Each digit of a pneumatic glove has a small hand-turned shut-off valve in its air tube. This is the housing.

Datum: where the ports' axis crosses the knob's axis, z toward the knob.

- Tubes: soft polyurethane, 5 mm outside and 3 mm bore, one on each side in line. They are pushed on and also carry the valve.
- Seal: a rubber sleeve 8.7 mm outside, 4 mm bore and 6 mm long, centred on the datum. Two keys, 2 mm wide and 9.8 mm across, stand square to the ports. On the knob's 4.4 mm stem its wall must be squeezed by 15 %. It must not turn.
- Knob: underside at z = 6.2. An 8.9 mm skirt reaches down to z = 3.6. Two lugs, 3 mm wide and 12 mm across, reach down to z = 4.8 and need stops a quarter turn apart. A slit tail of 3.2 mm ends in a springy 4.2 mm head, which catches at z = -8.1.
- Air: -0.6 to +1.4 bar.
- Neighbouring valves are 19 to 23 mm apart.
- Make 100,000 a year.

The seal's bore sets everything else. Its free wall is 2.35 mm. Squeezed by 15 % it is 2.0 mm, and round a 4.4 mm stem that asks for a bore of 8.4 mm.

I injection-mould the body in acetal. One core pin forms the whole bore, so no parting line crosses the seal. Two slides form the ports.

The barrel is 12 mm across. Two keyways keep the sleeve from turning, and a ledge carries it. Below lies a 7 mm well into which the squeezed rubber can bulge. The 1.5 mm floor has a 3.5 mm hole with a lead-in. The knob's head closes up to pass it, then catches by 0.35 mm on each side.

The mouth is 9.2 mm wide for the skirt. Its rim is cut down to z = 4.6 except for two teeth, which stop the lugs at open and shut.

Each port ends in a barb with a 3.8 mm crest, behind it an 8 mm collar as a stop for the tube. The air passage is 1.6 mm at the tip and narrows inward for draft.

CAD program (CadQuery, mm):

```python
"""Valve body."""

from math import radians, tan
import cadquery as cq

DRAFT = 0.6
LEAN = tan(radians(DRAFT))


class TUBE:
    shank, crest, nose, length, passage = 3.5, 3.8, 2.6, 7, 1.6


BARREL_D, BARREL_BORE, BARREL_TOP, BARREL_BOTTOM, BARREL_MOUTH_D = 12, 8.4, 4.6, -7.9, 9.2
WELL_D, FLOOR_T, FLOOR_HOLE_D = 7, 1.5, 3.5  # the well under the seal leaves the rubber room to bulge
NECK_D, COLLAR_D, COLLAR_FROM, COLLAR_TO = 5, 8, 7.6, 9
STOP_TOP, LUG_W = 6, 3
SEAL_L = 6
KEY_W = 2
KEY_SPAN = 10
HEAD_D = 4.2


def barb_outline(air, root=0):
    """The outside of a hose barb along x, from its root to its tip."""
    ridge, tip = root + 0.45 * air.length, root + air.length
    return [(root, air.shank / 2 + (ridge - root) * LEAN), (ridge - 0.3, air.shank / 2), (ridge, air.crest / 2),
            (tip - (air.shank - air.nose), air.shank / 2), (tip, air.nose / 2)]


def passage(air, wall):
    """The way through a barb and the wall behind it, widest at the barb's tip."""
    narrow = air.passage / 2 - (air.length + wall) * LEAN
    return (
        cq.Workplane("XY")
        .polyline([(-wall, 0), (-wall, narrow), (air.length, air.passage / 2), (air.length, 0)])
        .close()
        .revolve(360, (0, 0, 0), (1, 0, 0))
    )


def valve_bore():
    """From the mouth: a lead-in, the seal's seat with two keyways, its ledge, the well, and the hole for the knob's tail."""
    wall, end, floor = lambda z: (BARREL_BORE / 2 + z * LEAN, z), SEAL_L / 2, BARREL_BOTTOM + FLOOR_T
    bore = (
        cq.Workplane("XZ")
        .polyline([(0, BARREL_BOTTOM), (FLOOR_HOLE_D / 2, BARREL_BOTTOM), (FLOOR_HOLE_D / 2, floor - 0.6), (HEAD_D / 2 + 0.1, floor), (WELL_D / 2 - 0.05, floor),
                   (WELL_D / 2, -end), wall(-end), wall(end - 0.2), (BARREL_MOUTH_D / 2, end + 0.4), (BARREL_MOUTH_D / 2 + 0.03, STOP_TOP), (0, STOP_TOP)])
        .close()
        .revolve(360, (0, 0, 0), (0, 1, 0))
    )
    key_h = STOP_TOP + end
    spread = 2 * key_h * LEAN
    keyways = (
        cq.Workplane("XY", origin=(0, 0, -end))
        .rect(KEY_W, KEY_SPAN)
        .workplane(offset=key_h)
        .rect(KEY_W + spread, KEY_SPAN + spread)
        .loft(ruled=True)
    )
    return bore.union(keyways)


barrel_lean = tan(radians(1))
body = (
    cq.Workplane("XZ")
    .polyline([(0, BARREL_BOTTOM), (BARREL_D / 2 + BARREL_BOTTOM * barrel_lean, BARREL_BOTTOM), (BARREL_D / 2, 0),
               (BARREL_D / 2 - STOP_TOP * barrel_lean, STOP_TOP), (0, STOP_TOP)])
    .close()
    .revolve(360, (0, 0, 0), (0, 1, 0))
)

# The rim is cut down where the knob's two lugs swing; the two teeth that are left stop them at open and at shut.
swing = (
    cq.Workplane("XY", origin=(-LUG_W / 2, -LUG_W / 2, BARREL_TOP))
    .box(BARREL_D, BARREL_D, STOP_TOP - BARREL_TOP, centered=False)
)
body = body.cut(swing).cut(swing.rotate((0, 0, 0), (0, 0, 1), 180))

necks = (
    cq.Workplane("XY")
    .polyline([(0, 0), (0, NECK_D / 2), (COLLAR_FROM, NECK_D / 2), (COLLAR_FROM + 0.1, COLLAR_D / 2), (COLLAR_TO - 0.1, COLLAR_D / 2),
               *barb_outline(TUBE, COLLAR_TO), (COLLAR_TO + TUBE.length, 0)])
    .close()
    .revolve(360, (0, 0, 0), (1, 0, 0))
    .mirror("YZ", union=True)
)
air_way = passage(TUBE, COLLAR_TO).translate((COLLAR_TO, 0, 0))

result = (
    body.union(necks)
    .cut(valve_bore())
    .cut(air_way)
    .cut(air_way.rotate((0, 0, 0), (0, 0, 1), 180))
)
```
